The hub of a robot's link arm is open at the back and shows a ring of heavy screws, which must be shut off from dust and fingers yet stay within reach for service. Measured from the hub's centre, the opening is 400 mm across, the flat rim round it reaches 434 mm, and four M6 threads lie on 418 mm at 45°, 135°, 225° and 315°. A boss, 81 mm across level with the rim and 77 mm where it stands 2 mm proud of it, lies 185 mm out at 102°. A rod swings past above, its eye 11 mm and its shank 9 mm clear of the rim. The cover carries no load, and 400 are made a year.

With a moving rod 9 mm above the rim, the cover has to be flat and its screws low. A disc of 1.9 mm DC01, laser-cut and painted, with button-head screws 3.3 mm high takes up about 5 mm.

The disc is 433 mm across. It overlaps the opening by 16.5 mm all round and stays just inside the rim. Four 6.6 mm holes match the threads, so a fitter reaches the hub screws by taking out four M6.

The boss breaks through the disc's edge, so a notch of 92 mm goes round it with some 5 mm to spare. That covers the draft and scatter of a rough boss, but leaves a narrow crescent open, which keeps out fingers and not dust, coarse or fine. The sheet alone would therefore miss half the cover's task. Before it is fitted, a strip of soft closed-cell foam, 10 mm thick and 15 mm wide, is stuck round the boss's flank inside the opening, from wall to wall and 2 mm proud of the rim. It reaches 4.5 mm under the cover, which squeezes it, and the crescent is shut. The strip overhangs the washer of the nearest hub screw by 5 mm, and gives way when that is taken out. The two sharp points where the notch meets the rim are rounded to 4 mm, so they don't cut hands or shed their paint.

The model, in CadQuery:

```python
"""Shoulder cover."""

import math
import cadquery as cq

EDGE = 0.5  # a corner nearer to the notch than this lies on it
CLEAR = {3: 3.4, 4: 4.5, 5: 5.5, 6: 6.6, 8: 9, 10: 11, 12: 13.5, 16: 17.5, 20: 22}


def polar(r, angle):
    return r * math.cos(math.radians(angle)), r * math.sin(math.radians(angle))


def circle_of(diameter, count, start=None):
    """Spots on a pitch circle, straddling the x axis unless a start angle is given."""
    start = 180 / count if start is None else start
    return [polar(diameter / 2, start + k * 360 / count) for k in range(count)]


SHEET = 1.9

BALANCER_ARM = 185
BALANCER_DIP = 12
HUB_ROOMS = (200, 122)
PIN_AT = polar(BALANCER_ARM, -90 - BALANCER_DIP)
HUB_COVER_SPOTS = [circle_of(2 * r + 18, 4, start) for r, start in zip(HUB_ROOMS, (45, 0))]
k = 0
NOTCH = 92  # round the boss; a foam strip on the boss's flank shuts the gap
NOTCH_AT = (PIN_AT[0], -PIN_AT[1])


def notch_corner(edge):
    c = edge.Center()
    to_notch = math.hypot(c.x - NOTCH_AT[0], c.y - NOTCH_AT[1]) - NOTCH / 2
    return abs(to_notch) < EDGE and math.hypot(c.x, c.y) > HUB_ROOMS[k]


notch = cq.Workplane("XY").center(*NOTCH_AT).circle(NOTCH / 2).extrude(SHEET)
holes = cq.Workplane("XY").pushPoints(HUB_COVER_SPOTS[k]).circle(CLEAR[6] / 2).extrude(SHEET)

result = (
    cq.Workplane("XY")
    .circle(HUB_ROOMS[k] + 33 / 2)
    .extrude(SHEET)
    .cut(notch)
    .edges("|Z")
    .filter(notch_corner)
    .fillet(4)
    .cut(holes)
)
```
